One shaft carries both arms of an animated figure and swings them 12 degrees each way, 20 times a minute. Datum is the middle of the shaft; y runs along it.

It turns in two 6202 bearings, bore 15, centred at y = ±52.5. A drive lever 12.7 mm thick sits at y = 66.35, and an arm hub 34 mm long at each of y = ±216. A shaft collar 12 mm wide at y = -66 and the lever hold the shaft endways between them. Lever and hubs have 15 mm bores and 6 mm cross holes, all three parallel when the arms hang right. The skin leaves room out to y = ±237. The shaft has to slide in from one side after the bearings are fitted.

If a visitor holds one arm fast, the drive puts about 38 N m into it at mid-swing before it cuts out, and more near the ends of the swing. It is damp in there. 60 a year.

Sliding in from one end rules out shoulders, so this is a plain bar. I grind it to 14.96 mm, and 8 µm of zinc brings it to the 14.98 mm drawn, which slips through every 15 mm bore. At 462 mm long it ends 2 mm inside the hubs' outer faces, clear of the skin.

Three 6 mm cross holes, parallel, at y = -216, 66.35 and 216 take pins through hubs and lever. They fix both arms at the same angle, and nothing can slip as a clamp might.

The holes are the weak sections. With one arm held at mid-swing, 38 N m on about 436 mm³ is 87 MPa of shear, and the hole's edge roughly doubles it. Mild steel would yield there. 42CrMo4 bar bought already tempered has at least three times its yield, which leaves room for the higher torque near the ends, and needs no heat treatment afterwards. The ends are chamfered to enter the bearings, and zinc keeps off rust.

CAD program (FreeCAD, mm):

```python
"""Arm shaft. It stands on z = 0, so z here is the brief's y + 231; the cross holes run along x."""

import FreeCAD as App
import Part
from FreeCAD import Vector

ARM_Y = 216
T13 = 12.7
ARM_BARREL = (44, 116)
ARM_SHAFT = (14.98, 2 * ARM_Y + 30)


def peg(a, b, d):
    axis = Vector(*b) - Vector(*a)
    return Part.makeCylinder(d / 2, axis.Length, Vector(*a), axis)


PIN_D = 6
ARM_GAP = 2  # from the bearings to the lever and the collar
ARM_PINS = (-ARM_Y, ARM_BARREL[1] / 2 + ARM_GAP + T13 / 2, ARM_Y)
holes = [((-20, 0, ARM_SHAFT[1] / 2 + y), (20, 0, ARM_SHAFT[1] / 2 + y), PIN_D) for y in ARM_PINS]
edge = 0.5

part = Part.makeCylinder(ARM_SHAFT[0] / 2, ARM_SHAFT[1])
part = part.makeChamfer(edge, [e for e in part.Edges if isinstance(e.Curve, Part.Circle)])
for hole in holes:
    part = part.cut(peg(*hole))

result = part
Part.show(result)
```
